A wafer lift slides 350 mm up and down a single upright shaft. This part guides it. Sizes count from the shaft's axis, x right and y to the rear, with z from the carrier plate below (mm).

- Shaft: 25 across, hard chromed.
- Carrier plate at z 0: M4 clearance holes at x ±20, y ±13; a 4 mm dowel hole at x −21 and a slot at x +21, both at y 0. The shaft passes through a 26 mm hole in the plate, which has a wiper of its own on the underside.
- Upper stop: the tip of an adjustable M6 screw meets the part's top at x 21, y 0, with about 100 N.
- At the top of travel a fixed support hangs at z 175.5.
- A wall stands at y −24, a bracket at y 23, and another piece of the lift at x 36: a fork that slides along a 12 mm rod and keeps the lift from turning.
- A stalled lift tilts the part forward with 40 N m.
- Clean room: no oil, and no debris from the shaft.
- 60 needed yearly.

Tilt decides the length. I make the block 170 mm high, which leaves 5.5 mm under the support, and put a dry composite bush at each end, 140 mm between centres. The 40 N m then becomes about 290 N on each, or 0.5 MPa over 25 × 25 mm.

The block is milled from 6061. Both 28 mm bush seats are bored in line, and the bore between them opens to 26 mm so that only the bushes touch the shaft. A 32 mm seat above the upper bush takes a wiper that, with the one under the plate, keeps debris in.

Its 40 mm depth leaves 4 mm to the wall and 3 mm to the bracket, with 4 mm of metal round the wiper's seat. The 52 mm width comes from the stop: the screw's tip covers x 18 to 24, between the wiper's seat at 16 and the edge at 26.

Four M4 threads hold the foot to the carrier plate. Two dowels pressed into the foot set its place.

The model, in FreeCAD:

```python
"""Lift block."""

import FreeCAD as App
import Part
from FreeCAD import Vector

UP = Vector(0, 0, 1)
DOWN = Vector(0, 0, -1)
SIDES = (-1, 1)
PITCH = {2: 0.4, 3: 0.5, 4: 0.7, 5: 0.8, 6: 1, 8: 1.25}
LEAD_IN = 0.5
DOWEL_D, DOWEL_L, DOWEL_OUT = 4, 10, 4  # ISO 2338, and how far it stands out of the piece that it is pressed in
SHAFT_D = 25
LIFT_BLOCK = (52, 40, 170)
LIFT_BUSH = (SHAFT_D, 28, 25)
WIPER_D = 32
WIPER_H = 5
BLOCK_SCREWS = [Vector(s * 20, t * 13, 0) for s in SIDES for t in SIDES]
BLOCK_DOWEL_X = 21


def bored(shape, way, points, d, depth):
    """Holes in a face that looks along way."""
    for point in points:
        shape = shape.cut(Part.makeCylinder(d / 2, depth, point, -way))
    return shape


def tapped(shape, way, points, m, depth):
    """A blind thread, drilled two pitches deeper."""
    shape = bored(shape, way, points, m, depth)
    return bored(shape, way, points, m - PITCH[m], depth + 2 * PITCH[m])


def seat(shape, way, points, d, depth):
    """A reamed or bored hole with a lead-in."""
    shape = bored(shape, way, points, d, depth)
    for point in points:
        shape = shape.cut(Part.makeCone(d / 2 + LEAD_IN, d / 2, LEAD_IN, point, -way))
    return shape


length, width, height = LIFT_BLOCK
block = Part.makeBox(length, width, height, Vector(-length / 2, -width / 2, 0))
block = seat(block, UP, [Vector(0, 0, height)], WIPER_D, WIPER_H)
block = seat(block, UP, [Vector(0, 0, height - WIPER_H)], *LIFT_BUSH[1:])
block = seat(block, DOWN, [Vector(0, 0, 0)], *LIFT_BUSH[1:])
block = bored(block, UP, [Vector(0, 0, height)], SHAFT_D + 1, height)
block = tapped(block, DOWN, BLOCK_SCREWS, 4, 11)
block = seat(block, DOWN, [Vector(s * BLOCK_DOWEL_X, 0, 0) for s in SIDES], DOWEL_D, DOWEL_L - DOWEL_OUT + 1)

result = block
Part.show(result)
```
